We need the horizontal member that braces the box at the top of a jib crane's head. The boom pushes and pulls on the middle of the box's front and rear walls, and this member has to pass that force to the side walls.

Positions count from the mast's axis:

- Front and rear walls: inner faces 298 mm away, each 20 mm thick.
- Side walls: inner faces 210 mm away, each 12 mm thick.
- Bearing housing: 145 mm across, on the axis. It comes down through the box with the boom and must pass freely.
- Height available: from 2 mm below the head's rim, where the boom lies, to the mast's cap 120 mm below the rim.
- Load: 49 kN level, at the middle of either wall.
- Handling: the head with its roller cage weighs about 220 kg and is lifted by slings before the boom is fitted. Its centre of mass is 70 mm forward of the axis.

The crane stands indoors. Yearly need: 200.

A flat plate lying between all four walls carries a level force in its own plane, where it is stiffest. I laser-cut it from 12 mm S355, 596 × 420 mm, and weld it to the walls.

The middle needs a hole for the bearing housing. At 190 mm it leaves 22 mm all round, enough to lower the boom in without touching. In front of the hole and behind it, a strip 203 mm deep remains. Each strip acts as a beam between the side walls, held at both ends: 49 kN × 420 mm / 8 over 82.4 cm³ gives 31 MPa.

Two 50 mm holes take the slings. They sit 70 mm forward, in line with the centre of mass, so the head hangs level from front to rear. They are 150 mm either side of the centre and reach no further forward than the large hole does. The front strip therefore keeps its full depth.

The model, in OpenSCAD:

```openscad
// Top plate.

$fn = 192;

HEAD_L = 636;
HEAD_W = 444;
HEAD_T = 12;
INNER_W = HEAD_W - 2 * HEAD_T;
CROSS_T = 20;
TOP_HOLE = 190;
SLING_HOLES = [[70, -150], [70, 150]];  // over the head's centre of mass
SLING_D = 50;
eps = 0.01;

linear_extrude(HEAD_T)
    difference() {
        square([HEAD_L - 2 * CROSS_T, INNER_W], center = true);
        circle(d = TOP_HOLE);
        for (p = SLING_HOLES)
            translate(p) circle(d = SLING_D);
    }
```
